Design the top cover of a cargo drone's hull. It keeps rain off the electronics and holds eight cameras. Axes: x left, y aft, z up, in mm.

- The deck's top is at z = 504, with M3 nuts at (±40, -309), (±63, -163) and (±63, 314). Electronics rise to z = 527.
- The side covers' upper edge runs at z = 465 from the nose to y = -283, at 485 from -277 to -190, and at 502 from -110 to the tail at 354.
- Camera barrels are 11 mm. They look forward at (±71, -380, 474), sideways at (±95, -19, 519) and (±95, 159, 519), and aft at (±50, 355, 517).
- Flat 1 mm radio-clear plates lie on top: 104 x 98 at y = -92, 96 x 52 at 12 and 134, and 108 x 100 at 242.
- A 12 mm beacon sits at y = 75, and 4 mm breather stems at y = 0 and 146.
- IP55, -20 to +50 °C; 300 a year.

Eight camera seats and six screw points in one weatherproof skin call for a moulding; a formed sheet could not give the thick bosses. I use PC-ABS with a 2.5 mm wall and R1.3 in the inside corners.

The shell is drawn upright. The cameras look out level, across that draw, so four slides form their bosses at nose, tail and both sides.

At each deck nut a tapered well drops from the roof to the deck. A short M3 screw then clamps a 2.5 mm floor directly on the metal, and the roof is not pulled down.

The back is crowned to shed water, with flat recesses at z = 533 for the plates. The wall steps down beneath them, so it does not thin there. The lower edge follows the side covers' seam. The gate stands on the back at y = -22, in the strip between two plates.

The model, in CadQuery:

```python
"""Upper shell."""

import math
import cadquery as cq

CLEAR = {2.5: 2.9, 3: 3.4, 4: 4.5, 5: 5.5}
WALL, SHELL_FILLET = 2.5, 1.3
DECK = [  # y; top edge x, z; shoulder x, z; foot of the side z; under edge x, z
    (-384, 27, 473, 34, 470, 463, 27, 461), (-381, 42, 480, 56, 473, 461, 44, 457.5), (-373, 55, 489, 77, 479, 459, 60, 453), (-358, 64, 500, 90, 486, 455, 71, 447),
    (-335, 69, 509, 99, 491, 450, 77, 441), (-300, 74, 518, 111, 495, 446, 84, 436), (-262, 78, 524, 121, 497, 443, 90, 431),
    (-215, 80, 529, 122, 499, 443, 90, 430), (-160, 80, 531, 111, 504, 472, 85, 455), (-100, 79, 531, 100, 508, 491, 79, 476),
    (-50, 79, 531, 98, 509, 493, 78, 479), (296, 79, 531, 98, 509, 493, 78, 479), (354, 69, 528, 89, 508, 493, 72, 479)]
CROWN = 10
TAIL = 354
RIM = [(-420, 465), (-283, 465), (-277, 485), (-190, 485), (-110, 502), (420, 502)]  # the seam under the upper shell
PANEL_Z = 533
PANELS = {"front": (104, 98, [-92]), "middle": (96, 52, [12, 134]), "rear": (108, 100, [242])}  # width, length, places
SEAM_X, SEAM_Y = 65, (-150, 300)
STRIP_X, STRIP_W, STRIP_DEPTH, STRIPS = 66, 12, 0.6, ((-148, -68), (215, 290))  # sunk along the shoulders
BREATHER_Y = -12
BREATHER_STEM = 4
WELLS = [(s * x, y) for s in (1, -1) for x, y in ((40, -309), (63, -163), (63, 314))]
BEACON_Y, BEACON_D = 75, 12
EYE_D, EYE_DEPTH = 11.2, 19
EYES = [((s * x, y, z), (s * u, v, 0)) for s in (1, -1) for x, y, z, u, v in
        ((71, -380, 474, 0, -1), (95, -19, 519, 1, 0), (95, 159, 519, 1, 0), (50, 355, 517, 0, 1))]
SHEET = 2
DECK_Z = 502


def rounded(points):
    """A closed wire through corners (u, v) or (u, v, radius)."""
    spots, corners = [cq.Vector(p[0], p[1]) for p in points], []
    for k, p in enumerate(points):
        here = spots[k]
        back, on = (spots[k - 1] - here).normalized(), (spots[(k + 1) % len(spots)] - here).normalized()
        half = back.getAngle(on) / 2
        if len(p) < 3 or not p[2]:
            corners.append([here])
            continue
        run, rise = p[2] / math.tan(half), p[2] / math.sin(half) - p[2]
        corners.append([here + back * run, here + (back + on).normalized() * rise, here + on * run])
    edges = []
    for corner, following in zip(corners, corners[1:] + corners[:1]):
        if len(corner) == 3:
            edges.append(cq.Edge.makeThreePointArc(*corner))
        if (corner[-1] - following[0]).Length > 1e-6:
            edges.append(cq.Edge.makeLine(corner[-1], following[0]))
    return cq.Wire.assembleEdges(edges)


def inset(points, by):
    """The same corners, moved inward."""
    spots = [cq.Vector(p[0], p[1]) for p in points]
    turn = math.copysign(1, sum(a.cross(b).z for a, b in zip(spots, spots[1:] + spots[:1])))
    moved = []
    for k, p in enumerate(points):
        a, b = (spots[k] - spots[k - 1]).normalized(), (spots[(k + 1) % len(spots)] - spots[k]).normalized()
        spot = spots[k] + cq.Vector(-a.y - b.y, a.x + b.x) * (turn * by / (1 + a.dot(b)))
        radius = max(p[2] - by * math.copysign(1, turn * a.cross(b).z), 0.4) if len(p) > 2 and p[2] else 0
        moved.append((spot.x, spot.y, radius))
    return moved


def both(half):
    """Corners for u >= 0, completed by their mirror image."""
    return [*half, *[(-p[0], *p[1:]) for p in reversed(half) if p[0]]]


def oblong(u0, u1, v0, v1, radius=0):
    return [(u0, v0, radius), (u1, v0, radius), (u1, v1, radius), (u0, v1, radius)]


def layered(plane, layers):
    """A ruled solid through (height, corners) over the plane."""
    return cq.Solid.makeLoft([rounded(points).moved(cq.Location(plane) * cq.Location((0, 0, h))) for h, points in layers], True)


def tapered(plane, points, start, end, by):
    return layered(plane, [(start, points), (end, inset(points, by))])


def rod(start, end, d, end_d=None):
    start, end = cq.Vector(start), cq.Vector(end)
    axis = end - start
    if end_d:
        return cq.Solid.makeCone(d / 2, end_d / 2, axis.Length, start, axis)
    return cq.Solid.makeCylinder(d / 2, axis.Length, start, axis)


def rows_between(rows, steps):
    """More rows, on curves that pass through the given ones without overshoot; steps: how many to each span."""
    rates = [[(v - u) / (b[0] - a[0]) for u, v in zip(a, b)] for a, b in zip(rows, rows[1:])]
    slopes = [rates[0], *([2 * p * q / (p + q) if p * q > 0 else 0 for p, q in zip(a, b)] for a, b in zip(rates, rates[1:])), rates[-1]]
    fine = []
    for k, count in enumerate(steps):
        h = rows[k + 1][0] - rows[k][0]
        for t in (i / count for i in range(count)):
            fine.append([(1 + 2 * t) * (1 - t) ** 2 * a + t * (1 - t) ** 2 * h * p + t * t * (3 - 2 * t) * b + t * t * (t - 1) * h * q
                         for a, b, p, q in zip(rows[k], rows[k + 1], slopes[k], slopes[k + 1])])
    return [*fine, list(rows[-1])]


def inside_radius(wall):
    """Of the shell's inside corners."""
    return SHELL_FILLET + WALL - wall


def deck_section(row, wall=0.0, slope=0.0, lean=0.0):
    y, xb, zb, xc, zc, zd, xe, ze = row
    size, steep = min((zb - ze) / 50, 1), math.atan(slope)
    corners = both([(0, ze - 3 * size, 0.15 * xe * xe / size), (xe, ze, 8 * size), (xc + 0.03 * (zc - zd), zd, 6 * size), (xc, zc, 9 * size), (xb, zb, 14 * size),
                    (0, zb + CROWN * size, 0.6 * xb * xb / CROWN / size)])
    place = cq.Location((0, y + wall * math.sin(steep), zd), (1, 0, 0), 90 + lean) * cq.Location((0, -zd, 0))
    return rounded(inset(corners, wall * math.cos(steep))).moved(place)


def deck_body(wall):
    """Nose, shoulders and back; with a wall, the room in them."""
    rows = rows_between(DECK[:-2], (1, 1, 1, 1, 2, 2, 2, 3, 3, 2))
    slopes = [9, *((b[2] - a[2]) / (b[0] - a[0]) for a, b in zip(rows, rows[2:])), 0]
    nose = [deck_section(row, wall, slope, -2 * (k == 0)) for k, (row, slope) in enumerate(zip(rows, slopes))]
    back = [nose[-1], deck_section(DECK[-2], wall), deck_section((TAIL - wall, *DECK[-1][1:]), wall, lean=2)]
    middle = cq.Solid.extrudeLinear(cq.Face.makeFromWires(back[0]), cq.Vector(0, DECK[-2][0] - DECK[-3][0], 0))
    tail = cq.Solid.makeLoft(back[1:], True)
    if wall:
        tail = tail.fillet(inside_radius(wall), tail.faces(">Y").Edges())
    return cq.Solid.makeLoft(nose).fuse(middle, tail, glue=True).Solids()[0]


def below_rim():
    return cq.Workplane("YZ").polyline([*RIM, (RIM[-1][0], 200), (RIM[0][0], 200)]).close().extrude(300, both=True)


def panel_plan(kind, y=0):
    width, length, _ = PANELS[kind]
    return oblong(-width / 2, width / 2, y - length / 2, y + length / 2, 6)


def panel_beds(margin, start, by):
    """Tapered blocks over all the panels."""
    return cq.Compound.makeCompound([tapered(cq.Plane.XY(), inset(panel_plan(kind, y), -margin), start, PANEL_Z + 6, by)
                                     for kind in PANELS for y in PANELS[kind][2]])


def eye_bore(at, out, beyond=1):
    return rod(cq.Vector(at) + cq.Vector(out) * beyond, cq.Vector(at) - cq.Vector(out) * EYE_DEPTH, EYE_D + 0.04 * beyond, EYE_D - 0.1)


def shoulder_strip(side, span):
    _, edge, height = DECK[-2][:3]
    slope = cq.Plane((side * STRIP_X, 0, height + CROWN * (1 - STRIP_X / edge)), (edge, 0, -side * CROWN), (side * CROWN, 0, edge))
    return tapered(slope, inset(oblong(-STRIP_W / 2, STRIP_W / 2, *span, 2), 0.3), -STRIP_DEPTH, 1, -0.8)


def upper_outside():
    eyes = [rod(cq.Vector(at) - cq.Vector(out) * 17, at, 21, 16.5) for at, out in EYES]
    seam = (
        cq.Workplane("XZ", origin=(0, SEAM_Y[1], 0))
        .polyline(both([(0.5, 532.6), (1.3, 536)])).close()
        .extrude(SEAM_Y[1] - SEAM_Y[0])
    )
    strips = [shoulder_strip(s, span) for s in (1, -1) for span in STRIPS]
    wells = [rod((x, y, DECK_Z + SHEET + WALL), (x, y, 540), 6.8, 8) for x, y in WELLS]
    return (
        cq.Workplane(obj=deck_body(0))
        .union(cq.Compound.makeCompound(eyes))
        .cut(panel_beds(0.3, PANEL_Z, -6))
        .cut(seam.translate((SEAM_X, 0, 0)))
        .cut(seam.translate((-SEAM_X, 0, 0)))
        .cut(cq.Compound.makeCompound(strips))
        .cut(cq.Compound.makeCompound(wells))
    )


def cut_rounded(body, tools):
    """Cut the tools out and round the edges where they break through the body's surface."""
    skin = cq.Compound.makeCompound(body.faces().vals())

    def on_rim(edge):
        middle = cq.Vertex.makeVertex(*edge.positionAt(0.5).toTuple())
        return middle.distance(tools) < 0.01 and middle.distance(skin) < 0.01

    return body.cut(tools).edges().filter(on_rim).fillet(SHELL_FILLET)


def upper_room():
    wells = [rod((x, y, DECK_Z + SHEET), (x, y, 540), 10.4, 11.6) for x, y in WELLS]
    room = cut_rounded(cq.Workplane(obj=deck_body(WALL)), panel_beds(1.5, PANEL_Z - WALL, -8.5))
    return cut_rounded(room, cq.Compound.makeCompound(wells))


def upper_holes():
    breathers = [y + s * BREATHER_Y for y, s in zip(PANELS["middle"][2], (1, -1))]  # the second middle panel is turned round
    return [*[rod((x, y, DECK_Z), (x, y, DECK_Z + 6), CLEAR[3]) for x, y in WELLS], rod((0, BEACON_Y, 530), (0, BEACON_Y, 541), BEACON_D + 0.3, BEACON_D + 0.1),
            *[rod((0, y, PANEL_Z - WALL - 0.5), (0, y, PANEL_Z + 0.5), BREATHER_STEM + 1) for y in breathers]]


result = (
    upper_outside()
    .cut(below_rim())
    .cut(upper_room())
    .cut(cq.Compound.makeCompound([*upper_holes(), *[eye_bore(*eye) for eye in EYES]]))
)
```
